A mirror pane sits in a metal-framed door, and no metal may touch it. This piece protects one upright edge, 649 mm long.

Datum: the pane's rear face at that edge.
- The pane is 6 mm thick.
- A steel wall runs along the edge, 1.7 mm outside it.
- The frame's front lip has its inner face 7.6 mm in front of the datum and covers the outer 5.5 mm of the glass. It is pushed on from the side after your piece is in place, and must not drag it off.
- Similar protection on the top and bottom edges meets yours at the pane's corners.

It should hold the pane against rattling when the door slams, but press gently, because the lip and the door's back are thin. It should not show from the front. Steam and glass cleaner reach it. Two go in each door, 40,000 a year.

Gentle pressure over a long edge suits a soft sponge. I use self-adhesive EPDM, which stands damp, extruded as an angle and cut to length with 45 degree mitres at the corners.

One leg covers the glass's edge. It is 1.2 mm thick, which leaves 0.5 mm to the steel wall for tolerances. The other lies on the front of the glass. It reaches in 5 mm, so the 5.5 mm lip hides it.

The lip leaves 1.6 mm in front of the pane. The front leg is 2.2 mm thick when free, so it is squeezed by 0.6 mm: enough to stop rattle without loading the thin metal much.

A square edge 2.2 mm high would catch the lip as it slides on. The outer edge therefore starts only 1 mm above the glass and ramps up over 2.6 mm. The lip passes over the low edge first and then presses the sponge down, while the adhesive holds it in place.

The part in FreeCAD (millimetres):

```python
"""Side strip."""

import FreeCAD as App
import Part
from FreeCAD import Vector

DOOR_H = 657
PAN_T = 0.8
PAN_INSET = 1.5
GLASS_T = 6
GLASS_PLAY = 0.5
STRIP_T, STRIP_LAP = 1.2, 5  # sponge strips stuck round the edge of the glass
STRIP_FREE = 2.2  # the frame's lip squeezes their front leg to 1.6, about 250 N in all
STRIP_RAMP, STRIP_NOSE = 2.6, 1  # leads the lip on
GLASS_INSET = PAN_INSET + PAN_T + GLASS_PLAY + STRIP_T
GLASS_H = DOOR_H - 2 * GLASS_INSET


def prism(points, direction):
    """The closed outline through the points, extruded along the direction."""
    return Part.Face(Part.makePolygon(points + points[:1])).extrude(direction)


def strip_section(x):
    """An angle round the front edge of the glass, from the glass's rear edge, before it is squeezed."""
    top = GLASS_T + STRIP_FREE
    return [
        Vector(x, y, z)
        for y, z in [(-STRIP_T, 0), (0, 0), (0, GLASS_T), (STRIP_LAP, GLASS_T), (STRIP_LAP, top),
                     (STRIP_RAMP - STRIP_T, top), (-STRIP_T, GLASS_T + STRIP_NOSE)]
    ]


length = GLASS_H

# the ends are mitred at 45 degrees
mitre = prism(
    [
        Vector(-length / 2 - STRIP_LAP, -STRIP_LAP, -length),
        Vector(length / 2 + STRIP_LAP, -STRIP_LAP, -length),
        Vector(0, length / 2, -length),
    ],
    Vector(0, 0, 2 * length),
)

result = prism(strip_section(-length), Vector(2 * length, 0, 0)).common(mitre)
Part.show(result)
```
